Everything at 230 V in a kiosk robot needs one closed, earthed enclosure. x is from the cabinet's middle, y backward, z up from the floor board. The back board is at y = 391.

1. A 320 mm rail lies along x at (−32, 280), with 3.5 mm floor screws at x = −167, −32 and 103. Its units are up to 125 mm long and reach z = 122.
2. A breaker stands on M4 pillars at x = 139 and 185, y = 280. Its shoulders are at z = 143; its nose, to z = 165, passes the lid.
3. Rear inlet at x = 110, z = 66: body 27.4 x 47.4 mm, M3 screws at ±21 mm.
4. Front grommets for 20 mm holes at z = 96, x = 113.5, 72.8, 17.8, −36, −144 and −175.8. M4 earth stud at x = 85.5, z = 126.
5. A flat lid, unscrewed from above, leaves by a 480 mm wide door with its sill at z = 176.
6. About 40 W of heat; no finger access.
7. Two a year.

Folded sheet suits two boxes a year: a laser cuts the blank with all its holes, and six bends finish it. 1 mm aluminium is light, conducts to earth and carries heat away.

The tray is 394 mm wide, 210 deep and 160 high. Its rear wall is at y = 390, where the inlet meets the back board. The front wall at y = 180 leaves 36 mm before the longest unit for wires to turn. The height puts the lid between the breaker's shoulders and the top of its nose.

The end walls carry lips 18 mm wide, turned outward, with holes for four clinch nuts. The lid's screws then go in from above, and at 430 mm over the lips it passes the door.

Low in the front wall, 72 holes of 4 mm let cool air in and keep fingers out. The corners are left open by small reliefs, so the walls fold without welding.

The part in CadQuery (millimetres):

```python
"""Mains box. A tray with four walls; the end walls have lips for the lid. Here z = 0 is the ground, 24 mm below the top of the floor board."""

import cadquery as cq

SHELF_T = 9
FLOOR_Z = 15
INLET = (110, 90)
MAINS_HALF, MAINS_Y, MAINS_H, MAINS_T, MAINS_LIP = 197, (180, 390), 160, 1, 18
RAIL_AT, RAIL_L = (-32, 280), 320  # in the box
BREAKER_X, BREAKER_RAIL_L = 162, 60  # it stands on pillars, with its nose through the lid: DIN 43880
CLEAR = {2.2: 2.6, 2.9: 3.3, 3: 3.4, 3.5: 4, 4.2: 4.7}
BOTH = (-1, 1)

MAINS_Z = FLOOR_Z + SHELF_T
RAIL_HOLES = {RAIL_L: (25 - RAIL_L / 2, 0, RAIL_L / 2 - 25), BREAKER_RAIL_L: (-23, 23)}  # along a rail of each length
RAIL_SEATS = [(RAIL_AT[0] + x, RAIL_AT[1]) for x in RAIL_HOLES[RAIL_L]]
PILLARS = [(BREAKER_X + x, RAIL_AT[1]) for x in RAIL_HOLES[BREAKER_RAIL_L]]
INLET_SEATS = [(s * 21, 0) for s in BOTH]
LID_SEATS = [(s * (MAINS_HALF + MAINS_LIP / 2), y) for s in BOTH for y in (MAINS_Y[0] + 25, MAINS_Y[1] - 25)]

RAIL_SIZES = {"Terminal block": (24, 56, 42), "Logic supply": (52.5, 90, 58), "Printer supply": (52.5, 90, 58), "Drive supply": (50, 125, 113),
              "Servo supply": (60, 125, 113), "Stop relay": (36, 85, 66), "Safety relay": (22.5, 99, 113)}
BOX_UNITS, RAIL_GAP = list(RAIL_SIZES), 2.5
RAIL_WIDTHS = [RAIL_SIZES[piece][0] for piece in BOX_UNITS]
RAIL_UNITS = {  # piece and place
    name: RAIL_AT[0] + RAIL_L / 2 - sum(RAIL_WIDTHS[:k]) - (k + 1) * RAIL_GAP - RAIL_WIDTHS[k] / 2 for k, name in enumerate(BOX_UNITS)}
GROMMET_Z = 120
GROMMET_HOLE = 20
CLINCH_HOLE = 5.4
GROMMETS = {name: (RAIL_UNITS[name], GROMMET_Z) for name in BOX_UNITS if name != "Servo supply"}
BOX_STUD = (GROMMETS["Terminal block"][0] - 28, GROMMET_Z + 30)
VENT_D, VENT_PITCH, VENT_X, VENT_Z = 4, 8, -10, 60  # low in the front wall, and in the lid
INLET_WINDOW, MAINS_BEND, MAINS_CORNER = (28, 48), 1, 2.2  # IEC 60320 C14 inlet with switch and fuse

t, outer, middle, depth = MAINS_T, MAINS_BEND + MAINS_T, sum(MAINS_Y) / 2, MAINS_Y[1] - MAINS_Y[0]
top, lip = MAINS_Z + MAINS_H, MAINS_HALF + MAINS_LIP

# floor with the front and rear walls
long_walls = (
    cq.Workplane("YZ", origin=(0, middle, 0))
    .moveTo(-depth / 2, top - 0.2)
    .lineTo(-depth / 2, MAINS_Z + outer)
    .tangentArcPoint((outer, -outer))
    .lineTo(depth / 2 - outer, MAINS_Z)
    .tangentArcPoint((outer, outer))
    .lineTo(depth / 2, top - 0.2)
    .lineTo(depth / 2 - t, top - 0.2)
    .lineTo(depth / 2 - t, MAINS_Z + outer)
    .tangentArcPoint((-MAINS_BEND, -MAINS_BEND))
    .lineTo(-depth / 2 + outer, MAINS_Z + t)
    .tangentArcPoint((-MAINS_BEND, MAINS_BEND))
    .lineTo(-depth / 2 + t, top - 0.2)
    .close()
    .extrude(MAINS_HALF - MAINS_CORNER, both=True)
)

# floor with the end walls and their lips
end_walls = (
    cq.Workplane("XZ", origin=(0, middle, 0))
    .moveTo(0, MAINS_Z)
    .lineTo(MAINS_HALF - outer, MAINS_Z)
    .tangentArcPoint((outer, outer))
    .lineTo(MAINS_HALF, top - t - MAINS_BEND)
    .tangentArcPoint((MAINS_BEND, MAINS_BEND))
    .lineTo(lip, top - t)
    .lineTo(lip, top)
    .lineTo(MAINS_HALF - t + outer, top)
    .tangentArcPoint((-outer, -outer))
    .lineTo(MAINS_HALF - t, MAINS_Z + t + MAINS_BEND)
    .tangentArcPoint((-MAINS_BEND, -MAINS_BEND))
    .lineTo(0, MAINS_Z + t)
    .close()
    .extrude(depth / 2 - MAINS_CORNER, both=True)
    .mirror("YZ", union=True)
)

floor = cq.Workplane("XY", origin=(0, 0, MAINS_Z))
lips = cq.Workplane("XY", origin=(0, 0, top))
front = cq.Workplane("XZ", origin=(0, MAINS_Y[0], 0))
vents = cq.Workplane("XZ", origin=(VENT_X, MAINS_Y[0], VENT_Z))
inlet = cq.Workplane("XZ", origin=(INLET[0], MAINS_Y[1], INLET[1]))

window = inlet.rect(*INLET_WINDOW).extrude(t).edges("|Y").fillet(3)

result = (
    long_walls.union(end_walls)
    .cut(window)
    .copyWorkplane(inlet).pushPoints(INLET_SEATS).circle(CLEAR[3] / 2).cutBlind(t)
    .copyWorkplane(floor).pushPoints(PILLARS).circle(4.5 / 2).cutBlind(t)
    .copyWorkplane(front).pushPoints(list(GROMMETS.values())).circle(GROMMET_HOLE / 2).cutBlind(-t)
    .copyWorkplane(front).pushPoints([BOX_STUD]).circle(4.5 / 2).cutBlind(-t)
    .copyWorkplane(vents).rarray(VENT_PITCH, VENT_PITCH, 24, 3).circle(VENT_D / 2).cutBlind(-t)
    .copyWorkplane(floor).pushPoints(RAIL_SEATS).circle(CLEAR[3.5] / 2).cutBlind(t)
    .copyWorkplane(lips).pushPoints(LID_SEATS).circle(CLINCH_HOLE / 2).cutBlind(-t)
)
```
